A lathe's coolant tank stands 430 mm out of the machine's base at the rear, and two of these parts, 600 a year, must pass the weight of that end to levelling feet on a wet workshop floor. Taking the lower edge of the tank's rear wall as datum, 65 mm above the floor, the foot's axis stands upright 18 mm behind the wall, which is 1.9 mm steel sheet; the foot has an M10 x 1.5 stem, threaded from 20 to 100 mm above the floor, that is turned to set the height and then locked from above by a nut 16 mm across flats. Each part carries about 700 N, half of 48 kg of coolant, 78 kg of full chip trays and 20 kg of sheet and pump, and beside one of them a drain socket begins 65 mm from the foot's axis.

The foot needs a thread to turn in, and the tank's wall, 18 mm away, can't give one. A separate block of 7.94 mm plate holds just over five turns of M10, so the stem screws straight into it and the nut only has to lock.

The block is 40 mm wide and reaches 36 mm from the wall, with the thread in its centre. It can thus be welded on by either long edge, or upside down, and the foot still stands 18 mm out. The nut's corners clear the wall by almost 9 mm.

The load bends it most at the welded edge, where the 3 mm corner radii leave 34 mm of width: 700 N x 18 mm / (34 x 7.94² / 6) gives 35 MPa. S235 yields at 235 MPa, so the lug itself needs no gusset. Whether the 1.9 mm wall bears the same 12.6 N m is to be tested.

S235 also welds well to the tank's sheet. The outline is laser cut and the thread tapped in a jig. The lug is powder coated together with the tank, against coolant and the wet floor, with its thread plugged so that the stem still turns in it.

The part in CadQuery (millimetres):

```python
"""Tank lug. Origin: on the foot's axis, at the underside, which is level with the lower edge of the tank's rear wall; the wall's outer face is at y = -18."""

import cadquery as cq

TANK_LUG = (40, 36, 7.94)

width, reach, thick = TANK_LUG
result = (
    cq.Workplane("XY")
    .box(width, reach, thick, centered=(True, True, False))
    .edges("|Z")
    .fillet(3)
    .faces(">Z")
    .workplane()
    .hole(10)
)
```
